- Job: the lower front wall of a part feeder, with an opening through which a picking arm reaches out.
- Datum: the base plate's top face and front edge, on the centre line (y to the rear).
- Base plate: M4 threads at x −120, 0 and 120, y 13.
- Upper plate: its underside is 410 mm above the base. M4 screws come down through it at x ±165, y 13.
- Side covers: inner faces at x ±178.5. Their feet lie on the base from x ±165 outward, up to 3 mm high.
- The arm needs a clear opening 300 mm wide, from 185 mm above the base right up to the upper plate.
- Uprights stand from y 65 to the rear.
- A shaker works behind the wall. Its two frames begin at y 10, within x ±130, and the upper one reaches 162 mm above the base. Its pillars begin at y 25.
- The machine runs on 230 V. An earth lead comes to an M4 stud on the panel's rear face, at x −155, 65 mm above the base.
- Someone may lean on the opening's lower edge with 100 N.
- Indoor use; 120 a year.

One folded sheet can join both plates and frame the opening. It is laser cut from 3 mm aluminium 5052, bent and powder coated. Before the coat, the aluminium earth stud is welded on by capacitor discharge and masked, so that the lead meets bare metal. The stud is a bought part and isn't in the model.

A foot 20 mm deep takes three screws into the base. At the top, the 304 mm opening leaves a 26 mm strip on each side. Each strip ends in a folded tab with a clinch nut for the screw from above. The sill is 181 mm above the base.

If the foot alone held a 100 N push at the sill, the bend would see 100 × 181 = 18,100 N mm. Over the foot's 326 mm of width that is 18,100 × 6 / (326 × 3²) = 37 MPa. In 1 mm sheet it would be 333 MPa, beyond this alloy's yield.

Stiffness sets the thickness. A 2 mm wall would be strong enough, at 83 MPa, but not stiff enough. On the foot alone, its sill would give by 100 × 181³ / (3 × 70,000 × 356 × 2³ / 12) = 12 mm, and the wall by 10 mm at the height of the shaker's upper frame, which would be only 7 mm behind it. The two side strips lessen this, but they are too slender to count on. The 3 mm wall gives by 10 × (2 / 3)³ = 3 mm there, with 6 mm free.

The foot is cut away outside x ±163, so it stays 2 mm clear of the side covers' feet. The panel is 356 mm wide, which leaves 0.5 mm to each side cover.

The model, in CadQuery:

```python
"""Lower panel. z counts from the base plate's underside, 15 below the datum on its top face."""

import cadquery as cq

BASE_T = 15
HALF = 180
SKIN = 1.5
FOOT_W = 15
INSIDE = HALF - SKIN
EDGE_BREAK, FOOT_TOP = 0.3, BASE_T + 10  # cut edges that a hand meets are broken; the notches at the folded feet are out of its reach
APRON_Y, WALL_T, WINDOW_HALF, SILL_Z = 1, 3, 152, 196  # thick enough that a lean on the sill doesn't press the wall against the shaker
TOP_Z = 425
CLEAR = {1.6: 1.8, 2: 2.4, 3: 3.4, 4: 4.5, 5: 5.5, 6: 6.6, 8: 9}
CLINCH = {3: (4.2, 6.3, 1.5), 4: (5.4, 7.9, 2)}  # self-clinching nuts: hole, body, height

APRON_HOLES, APRON_TABS = [(-120, 13), (0, 13), (120, 13)], [(-165, 13), (165, 13)]


def pad(x, y, z):
    """A block between the limits x, y and z."""
    return (
        cq.Workplane("XY", origin=(x[0], y[0], z[0]))
        .box(x[1] - x[0], y[1] - y[0], z[1] - z[0], centered=False)
    )


def drill(z, points, d, depth):
    return cq.Workplane("XY", origin=(0, 0, z)).pushPoints(points).circle(d / 2).extrude(-depth)


half, foot = INSIDE - 0.5, HALF - FOOT_W - 2

# Folded sheet, open towards +y
inner = (
    pad((-half - 1, half + 1), (APRON_Y + WALL_T, 30), (BASE_T + WALL_T, TOP_Z - WALL_T))
    .edges("|X and <Y").fillet(WALL_T)
)
part = (
    pad((-half, half), (APRON_Y, 21), (BASE_T, TOP_Z))
    .edges("|X and <Y").fillet(2 * WALL_T)
    .cut(inner)
)

window = (
    pad((-WINDOW_HALF, WINDOW_HALF), (0, 30), (SILL_Z, TOP_Z + 1))
    .edges("|Y and <Z").fillet(4)
)
part = part.cut(window)

for x in ((-HALF, -foot), (foot, HALF)):
    part = part.cut(pad(x, (0, 30), (BASE_T, BASE_T + 2 * WALL_T)))

part = part.cut(drill(BASE_T + WALL_T, APRON_HOLES, CLEAR[4], WALL_T))
part = part.cut(drill(TOP_Z, APRON_TABS, CLINCH[4][0], WALL_T))

# A sheet too large for the tumbler has its cut edges brushed, on both faces.
# The upright edges carry the chamfer on round the bends and along the sill.
part = (
    part.edges("|Z or (|X and >Y)")
    .filter(lambda e: e.Length() > 4 * WALL_T and e.Center().z > FOOT_TOP)
    .chamfer(EDGE_BREAK)
)

result = part
```
